Each wrist joint of a robot has a frameless motor; this part holds its stator, rear bearing and brake. Heights are from the front plate's face.

- Front plate: 85 mm, spigot 59.97 mm, 5 mm high; four M3 × 8 screws on a 76 mm circle from 0°
- Joint casting: ledge with a 67 mm bore, resting at 6 mm
- Clamping screws through this part: twelve M4 on 75 mm from 15°, four M3 on 76 mm from 30°
- Stator: 59.94 mm, 11 to 33 mm, glued; windings 5 mm longer at each end, leads leaving at 90°
- Rear bearing: 37 × 7 mm from 39 mm, then a 1.5 mm shim
- Brake face at 51 mm: three M3 on 46 mm from 90°; posts, three M3 on 60 mm from 30°
- Rotor's air gap: 0.6 mm
- 200 Nm peak between plate and casting
- 600 a year

With an air gap of 0.6 mm, stator and bearing must share one axis. I open both seats towards the front, so they are turned in one chucking from 6061-T6 bar, which also leads the motor's heat to the casting.

The stator's 60 mm bore ends in a 1.5 mm shoulder at 33 mm. Behind the windings follows the 37 mm bearing seat, deep enough for the shim. The outside is 66 mm, which leaves a 3 mm wall. Just above the flange it is 66.94 mm for 5 mm, to centre the casting's ledge.

The flange is 85 mm wide and 6 mm thick. Twelve M4 screws at 4 kN carry 12 × 4,000 × 0.15 × 0.0375 = 270 Nm by friction, more than the 200 Nm peak.

The rear end is 12 mm thick round the bearing, so the M3 threads for brake and posts stay blind. A 5.5 mm side hole lets the leads out.

The part in build123d (millimetres):

```python
"""Small motor housing. z = 0 is the joint's output face; the front plate's face, from which the brief measures, lies at z = 65."""

import math
from dataclasses import dataclass
from typing import NamedTuple
from build123d import *

FIT = 0.03
EDGE = 0.5  # lead-in chamfers
CAP_GASKET_T = 3
CAP_SQUEEZE = 1
BOARD_T = 2
BALL_W = 7
BALL_SECTION = 12
SEAL_W = 4
SHIM_T = 1.5
BRIDGE_FOOT = (43, 53)
BRIDGE_SCREWS = 16
LEAD_ANGLE = 90
STACK_ANGLE = 30


class Port(NamedTuple):
    """A face that takes twelve screws and a dowel round a pilot bore."""
    d: float
    pilot: float
    pcd: float
    screw: int
    grip: float  # of the flange that is screwed to it
    length: float  # of the screws
    rim: float


SMALL_PORT = Port(d=108, pilot=88, pcd=98, screw=4, grip=6, length=14, rim=15)


class Core(NamedTuple):
    """What surrounds a joint's hollow shaft behind the motor"""
    name: str
    shaft: float
    tube: float
    tube_bore: float
    tip_bearing: tuple  # outside diameter and width; it centres the tube at the encoder
    brake_d: float
    brake_h: float
    brake_pcd: float
    lever: tuple  # the stalk of the brake's hand release: how far from the axis, its diameter and its height
    screw: int
    stud: float  # engaged length of posts and brake screws
    post_pcd: float
    posts: tuple
    disc_d: float
    disc_h: float
    reader_d: float
    board_d: float


LARGE_CORE = Core("Large", shaft=40, tube=25, tube_bore=22, tip_bearing=(32, 4), brake_d=84, brake_h=24, brake_pcd=76, lever=(68.5, 5, 69), screw=4, stud=6,
                  post_pcd=94, posts=(32, 10, 20), disc_d=60, disc_h=6, reader_d=104, board_d=128)
SMALL_CORE = Core("Small", shaft=25, tube=15, tube_bore=13, tip_bearing=(20, 3.5), brake_d=52, brake_h=15, brake_pcd=46, lever=(47, 4, 52), screw=3, stud=5,
                  post_pcd=60, posts=(22, 8, 15), disc_d=38, disc_h=5, reader_d=66, board_d=88)


@dataclass(frozen=True)
class Size:
    """A joint module. z runs from its output face to its cap."""
    name: str
    core: Core
    port: Port  # what its output flange is screwed to
    barrel: float
    wall: float
    rim_z: float
    cap_h: float
    slope: float
    ring_d: float
    ring_h: float
    flange_d: float
    race_bore: float  # crossed roller bearing
    race_w: float
    track: float
    race_pcd: float
    race_screw: tuple
    gear_size: int  # strain wave gear, cup type
    ratio: int
    gear_d: float
    gear_pcd: float
    gear_screw: tuple
    gear_pilot: float
    cup_d: float
    cup_l: float
    spline_w: float
    wave_w: float
    boss_bore: float
    boss_t: float
    boss_pcd: float
    boss_screw: tuple
    plate_t: float
    plate_screw: tuple
    stack_screw: tuple  # four of them clamp bearing, gear and motor together
    ledge_t: float
    lead_notch: tuple  # in the housing's ledge: its width, and how far its round end is from the axis
    motor_d: float
    stator_d: float
    stator_bore: float
    stack: float
    end_turn: float

    race_z = property(lambda s: s.port.grip + 2)
    race_top = property(lambda s: s.race_z + s.race_w)
    cup_z = property(lambda s: s.race_top + 1)
    gear_z = property(lambda s: s.cup_z + s.cup_l)
    spline_z = property(lambda s: s.gear_z - s.spline_w)
    wave_top = property(lambda s: s.gear_z - 3.5)
    wave_z = property(lambda s: s.wave_top - s.wave_w)
    nose_z = property(lambda s: s.wave_z + SEAL_W + 1)
    motor_z = property(lambda s: s.gear_z + s.plate_t)
    ledge_z = property(lambda s: s.motor_z + s.plate_t)
    ledge_top = property(lambda s: s.ledge_z + s.ledge_t)
    ledge_bore = property(lambda s: s.motor_d + 1)
    front_z = property(lambda s: s.gear_z + SEAL_W)
    stack_z = property(lambda s: s.front_z + BALL_W + 1 + s.end_turn)
    rear_z = property(lambda s: s.stack_z + s.stack + s.end_turn + 1)
    brake_z = property(lambda s: s.rear_z + 12)
    disc_z = property(lambda s: s.brake_z + s.core.brake_h + 1)
    reader_z = property(lambda s: s.brake_z + s.core.posts[0])
    tube_top = property(lambda s: s.reader_z + BOARD_T + 1 + s.core.disc_h)
    board_z = property(lambda s: s.reader_z + BOARD_T + s.core.posts[1])
    post_top = property(lambda s: s.board_z + BOARD_T + s.core.posts[2])
    skirt_z = property(lambda s: s.ring_h + 0.5)
    cap_z = property(lambda s: s.rim_z + CAP_GASKET_T - CAP_SQUEEZE)


SMALL = Size("Small", SMALL_CORE, SMALL_PORT, barrel=112, wall=4, rim_z=156, cap_h=16, slope=0, ring_d=114, ring_h=20, flange_d=106,
             race_bore=40, race_w=13, track=62, race_pcd=51, race_screw=(4, 20),
             gear_size=25, ratio=100, gear_d=85, gear_pcd=75, gear_screw=(4, 65), gear_pilot=67, cup_d=60, cup_l=37, spline_w=11, wave_w=15,
             boss_bore=20, boss_t=4, boss_pcd=30, boss_screw=(6, 12),
             plate_t=6, plate_screw=(3, 8), stack_screw=(3, 60), ledge_t=6, lead_notch=(12, 33), motor_d=66, stator_d=60, stator_bore=39, stack=22, end_turn=5)
PITCH = {3: 0.5, 4: 0.7, 5: 0.8, 6: 1, 8: 1.25, 10: 1.5, 12: 1.75, 16: 2}
CLEARANCE = {3: 3.4, 4: 4.5, 5: 5.5, 6: 6.6, 8: 9, 10: 11, 12: 13.5}
SOCKET_HEAD = {3: (5.5, 2.5), 4: (7, 3), 5: (8.5, 4), 6: (10, 5), 8: (13, 6), 10: (16, 8), 12: (18, 10)}  # head, key
POINT = math.tan(math.radians(20))  # of a 140 degree drill


class Holes(NamedTuple):
    """Like holes that enter one face. With a pitch they are tapped, to their depth."""
    face: Plane
    at: list
    d: float
    depth: float
    pitch: float = 0
    blind: bool = False
    sink: tuple = ()  # counterbore: diameter, depth
    cone: float = 0  # 90 degree countersink
    reamed: bool = False

    @property
    def drill(self):
        return round(round((self.d - self.pitch) * 10 + 0.01) / 10, 1)

    @property
    def drilled(self):
        return self.depth + 3 * self.pitch * self.blind

    def seats(self, frame=Location()):
        """Where the screws' heads bear."""
        return [frame * self.face.location * Pos(x, y, -self.sink[1] if self.sink else 0) for x, y in self.at]


def top(z):
    return Plane.XY.offset(z)


def under(z):
    return Plane((0, 0, z), x_dir=(1, 0, 0), z_dir=(0, 0, -1))


def radial(angle, r, z):
    """A face that looks outward, r from the z axis."""
    out = Vector(1, 0, 0).rotate(Axis.Z, angle)
    return Plane(out * r + Vector(0, 0, z), x_dir=(0, 0, -1), z_dir=out)


def ring_of(pcd, count, phase=0):
    return [(pcd / 2 * math.cos(a), pcd / 2 * math.sin(a)) for a in (math.radians(phase + 360 * k / count) for k in range(count))]


def grid(xs, ys):
    return [(x, y) for x in xs for y in ys]


def clear(face, at, screw, depth, sunk=False):
    return Holes(face, at, CLEARANCE[screw], depth, sink=(SOCKET_HEAD[screw][0] + (0.5 if screw < 5 else 1), screw + 0.4) if sunk else ())


def tapped(face, at, screw, depth, blind=False, pitch=0):
    return Holes(face, at, screw, depth, pitch or PITCH[screw], blind)


def half_section(points):
    """Half a turned piece's section, from its (radius, z) corners."""
    with BuildSketch(Plane.XZ) as sketch:
        with BuildLine():
            Polyline(*points, close=True)
        make_face()
    return sketch.sketch


def profile(*steps):
    """(diameter, z) corners as (radius, z); a third number chamfers that corner."""
    points, out = [Vector(s[0] / 2, s[1]) for s in steps], []
    for k, step in enumerate(steps):
        here, beside = points[k], (points[k - 1], points[(k + 1) % len(points)])
        out += [here + (p - here).normalized() * step[2] for p in beside] if len(step) > 2 else [here]
    return [(p.X, p.Y) for p in out]


def drill(*groups):
    """Cuts the holes into the part that is being built."""
    for h in groups:
        r, core = h.d / 2, h.drill / 2
        mouth = [(h.sink[0] / 2, 0), (h.sink[0] / 2, -h.sink[1]), (r, -h.sink[1])] if h.sink else [(h.cone / 2, 0), (r, r - h.cone / 2)] if h.cone else [(r, 0)]
        run_out = [(core, -h.depth), (core, -h.drilled)] if h.blind and h.pitch else []
        with BuildPart() as cutter:
            revolve(half_section([(0, 0), *mouth, (r, -h.depth), *run_out, (0, -h.drilled - core * POINT * h.blind)]), Axis.Z)
        with Locations(*[h.face.location * Pos(x, y) for x, y in h.at]):
            add(cutter.part, mode=Mode.SUBTRACT)


def turned(section, *holes):
    with BuildPart() as part:
        revolve(half_section(section), Axis.Z)
        drill(*holes)
    return part.part


def gear_pattern(s):
    return ring_of(s.gear_pcd, 12, 15)


def plate_pattern(s):
    return ring_of(s.gear_pcd + 1, 4)


def stack_pattern(s, face):
    return ring_of(s.gear_pcd + 1, 4, STACK_ANGLE * face.z_dir.Z)


def stack_holes(s, face, depth):
    return clear(face, stack_pattern(s, face), s.stack_screw[0], depth)


def post_pattern(core):
    return ring_of(core.post_pcd, 3, 30)


def brake_pattern(core):
    return ring_of(core.brake_pcd, 3, 90)


def bridge_pattern(core):
    return grid((-BRIDGE_SCREWS / 2, BRIDGE_SCREWS / 2), [sum(BRIDGE_FOOT) / 2]) * (core is LARGE_CORE)


def motor_housing_section(s):
    d, shoulder, floor = s.core.shaft, s.stack_z + s.stack, s.rear_z + BALL_W + SHIM_T
    return profile((s.stator_d, s.motor_z, EDGE), (s.gear_d, s.motor_z, EDGE), (s.gear_d, s.ledge_z, EDGE), (s.ledge_bore - 2 * FIT, s.ledge_z),
                   (s.ledge_bore - 2 * FIT, s.ledge_top - 1), (s.motor_d, s.ledge_top), (s.motor_d, s.brake_z, EDGE), (d + 5, s.brake_z, EDGE), (d + 5, floor),
                   (d + BALL_SECTION, floor), (d + BALL_SECTION, s.rear_z, EDGE), (s.stator_d - 3, s.rear_z), (s.stator_d - 3, shoulder), (s.stator_d, shoulder))


def lead_hole(s):
    """The way out for the motor's leads."""
    return Holes(radial(LEAD_ANGLE, s.motor_d / 2, s.rear_z - s.end_turn / 2 - 0.5), [(0, 0)], s.end_turn + 0.5, (s.motor_d - s.stator_d) / 2 + 3)


def motor_housing_holes(s):
    c = s.core
    return [clear(under(s.motor_z), gear_pattern(s), s.gear_screw[0], s.plate_t), tapped(under(s.motor_z), plate_pattern(s), s.plate_screw[0], s.plate_t),
            stack_holes(s, under(s.motor_z), s.plate_t), tapped(top(s.brake_z), brake_pattern(c) + post_pattern(c) + bridge_pattern(c), c.screw, c.stud + 2.5, blind=True), lead_hole(s)]


s = SMALL

result = turned(motor_housing_section(s), *motor_housing_holes(s))
```
